Motors leave our plant with a ground shaft end that must reach the customer without rust spots or knocks. This part covers it.
- Shaft end 24 k6, 50 long, plain, with a 1 mm chamfer.
- It grows to 27.3 at the mounting face.
- It must stay on through handling and transport, and come off by hand without tools.
- Nobody should overlook it when mounting the motor.
- Up to 40 across and 65 long.
- Thrown away after use, so it has to be cheap; 10,000 a year.

A soft cap that grips by its own stretch needs no clip, so it is one moulding in TPE, bright red so that it gets noticed.

The bore is 23.7, about 0.3 under the shaft, and the wall is just under 2, which stretches easily by hand. The mouth opens to 24.3 over its first millimetre, so it starts onto the chamfer without rolling under. It is 53.3 long in all. With its mouth 1 from the mounting face, the cap covers nearly the whole ground length.

The far end is rounded, with R4.5 at the edge, and closes over the shaft's end face. A small tip at its centre carries the sprue, so the cut mark stays off the gripping wall. Inside there is only a plain core, and the soft cap strips off it without slides.

CAD program (CadQuery, mm):

```python
"""Shipping cap. Its mouth lies at z = 0."""

import cadquery as cq

CAP_D = 27.6
CAP_BORE = 23.7
CAP_L = 51.6
CAP_EDGE = 4.5
CAP_CROWN = 0.6
TIP_D = 5.6
TIP_H = 1.1


def outline(corners):
    """A sketch through corners (x, y); a third number rounds that corner."""
    points = [c[:2] for c in corners]
    flat = cq.Sketch().polygon(points + points[:1])
    for x, y, *radius in corners:
        if radius:
            flat = flat.reset().vertices(cq.selectors.NearestToPointSelector((x, y, 0))).fillet(radius[0])
    return flat.reset()


wall = (CAP_D - CAP_BORE) / 2
crown = -CAP_L - CAP_CROWN

# A half section (r, z), to be revolved about Z.
section = outline([
    (CAP_BORE / 2 + 0.3, 0),
    (CAP_D / 2, 0, 0.6),
    (CAP_D / 2, -CAP_L + 0.3, CAP_EDGE),
    (TIP_D / 2, crown, 1.5),
    (TIP_D / 4, crown - TIP_H, 1.5),
    (0, crown - TIP_H),
    (0, crown - TIP_H + wall),
    (TIP_D / 2, crown + wall),
    (CAP_BORE / 2, -CAP_L + wall + 0.1, CAP_EDGE - wall),
    (CAP_BORE / 2, -1),
])
cap = cq.Workplane("XZ").placeSketch(section).revolve(360, (0, 0, 0), (0, 1, 0))

result = cap
```
